The rod carries a piston's push and pull to the two jaws of a lathe gripper through one 8 mm cross pin, 22 mm long. With that pin's axis as datum, a clamped spacer bears on the rod 46.9 mm behind it, and beyond the spacer's 2 mm the piston offers a 12 mm pilot bore 4 mm deep and an M8 screw that reaches 15.8 mm into the rod. Between, the rod slides through a 16 mm PTFE-lined bush, a seal and a wiper, whose lip comes within 16.1 mm of the pin's axis at the rear stop; at the pin, two jaw arms together 12 mm wide must fit, inside a bore of 25 mm. The jaws' round hubs, above and below, leave the rod 17 mm between them there. A hard stop loads the pin with about 3.8 kN, some coolant gets in, and 300 rods are made a year.

One piece of C45 combines shaft and fork, so no joint lies between spacer and pin. It is turned and milled, and the shaft is ground to 15.94 mm. Chrome of 0.01 mm a side then gives the seal a hard, rust-resistant surface.

The fork is 24 mm across, which clears the 25 mm bore, and is flattened to 16 mm. Its gap of 12.5 mm leaves the arms 0.25 mm a side. Beside the pin's hole the two cheeks keep about 65 mm², so the shock gives 3800 / 65 = 58 MPa.

The pin slips into an 8.02 mm hole, and an M3 set screw from the fork's nose locks it, so it can come out again. The stub is 5.8 mm long, 0.2 mm short of spacer and pilot together, so that the screw clamps the spacer. A tapered lead-in at the shoulder spares the seal.

CAD program (OpenSCAD, mm):

```openscad
// Rod.

$fn = 96;

EPS = 0.01;
DRILL_POINT = 140;
EDGE = 0.5;                     // chamfer of turned edges and lead-ins
LEAD_L = 1.5;                   // lead-in that a seal passes
LEAD_R = 0.5;
CYL_L = 45;
FLOOR = 10;
PIVOT_Y = 33;
SPIGOT_L = 7;
STROKE_IN = 1.6;                // from parallel jaws to each stop
STROKE_OUT = 5.9;
BUMPER_T = 3;
BUMPER_SEAT_L = 2;
BUMPER_PROUD = BUMPER_T - BUMPER_SEAT_L;
SPACER_L = BUMPER_SEAT_L;
PISTON_L = CYL_L - SPIGOT_L - FLOOR - STROKE_IN - STROKE_OUT - SPACER_L - 2 * BUMPER_PROUD;
PILOT_D = 12;
PILOT_DEEP = 4;
PISTON_Y = FLOOR + STROKE_IN + BUMPER_PROUD;
ROD_SIZE = 16;
ROD_D = ROD_SIZE - 0.06;        // before 0.01 a side of chrome
STUB_D = PILOT_D - 0.04;
FORK_D = 24;
FORK_H = 16;
FORK_GAP = 12.5;
FORK_BACK = -15.5;              // Y from the drive pin
FORK_ROOT = -12.5;
FORK_NOSE = 9;
ROD_SHOULDER = PISTON_Y + PISTON_L + SPACER_L - CYL_L - PIVOT_Y;
STUB_GAP = 0.2;                 // so that the piston screw clamps the spacer
ROD_END = ROD_SHOULDER - SPACER_L - PILOT_DEEP + STUB_GAP;
// Tapped holes: d, drill, thread (its length), deep (to the drill's tip), mouth
ROD_HOLE = [8, 6.8, 19, 24, 8.4];
DRIVE_PIN_HOLE = 8.02;
DRIVE_PIN_MOUTH = 9.6;
PIN_SCREW_X = 9;
PIN_SCREW_HOLE = [3, 2.5, 7, 9, 3.2];


function point_length(d) = d / 2 / tan(DRILL_POINT / 2);

// A drilled hole, down Z to the drill's tip.
module drilled(d, deep) {
    rotate_extrude()
        polygon([[0, EPS], [d / 2, EPS], [d / 2, point_length(d) - deep], [0, -deep]]);
}

// A 90 degree countersink, down Z.
module countersink(mouth) {
    translate([0, 0, -mouth / 2])
        cylinder(h = mouth / 2 + EPS, r1 = 0, r2 = mouth / 2 + EPS);
}

// A countersunk, drilled and tapped hole, down Z.
module tapped(size) {
    d = size[0];
    drill = size[1];
    thread = size[2];
    deep = size[3];
    mouth = size[4];
    drilled(drill, deep);
    translate([0, 0, -thread])
        cylinder(h = thread + EPS, d = d);
    countersink(mouth);
}

// Radius and Y from the stub to the fork.
module rod_outside() {
    s = STUB_D / 2;
    r = ROD_D / 2;
    f = FORK_D / 2;
    polygon([
        [0, ROD_END],
        [s - EDGE, ROD_END], [s, ROD_END + EDGE],
        [s, ROD_SHOULDER], [r - LEAD_R, ROD_SHOULDER], [r, ROD_SHOULDER + LEAD_L],
        [r, FORK_BACK], [f - EDGE, FORK_BACK], [f, FORK_BACK + EDGE],
        [f, FORK_NOSE - EDGE], [f - EDGE, FORK_NOSE],
        [0, FORK_NOSE]
    ]);
}

module rod() {
    difference() {
        intersection() {
            rotate([-90, 0, 0])
                rotate_extrude()
                    rod_outside();
            cube([2 * FORK_D, -3 * ROD_END, FORK_H], center = true);
        }

        // Fork gap
        translate([-FORK_GAP / 2, FORK_ROOT, -FORK_D / 2])
            cube([FORK_GAP, FORK_NOSE - FORK_ROOT + EPS, FORK_D]);

        // Drive pin
        rotate([0, 90, 0])
            cylinder(h = FORK_D + 2 * EPS, d = DRIVE_PIN_HOLE, center = true);
        translate([-FORK_D / 2, 0, 0])
            rotate([0, -90, 0])
                countersink(DRIVE_PIN_MOUTH);

        // Pin screw
        translate([PIN_SCREW_X, FORK_NOSE, 0])
            rotate([-90, 0, 0])
                tapped(PIN_SCREW_HOLE);

        // Piston screw
        translate([0, ROD_END, 0])
            rotate([90, 0, 0])
                tapped(ROD_HOLE);
    }
}

rod();
```
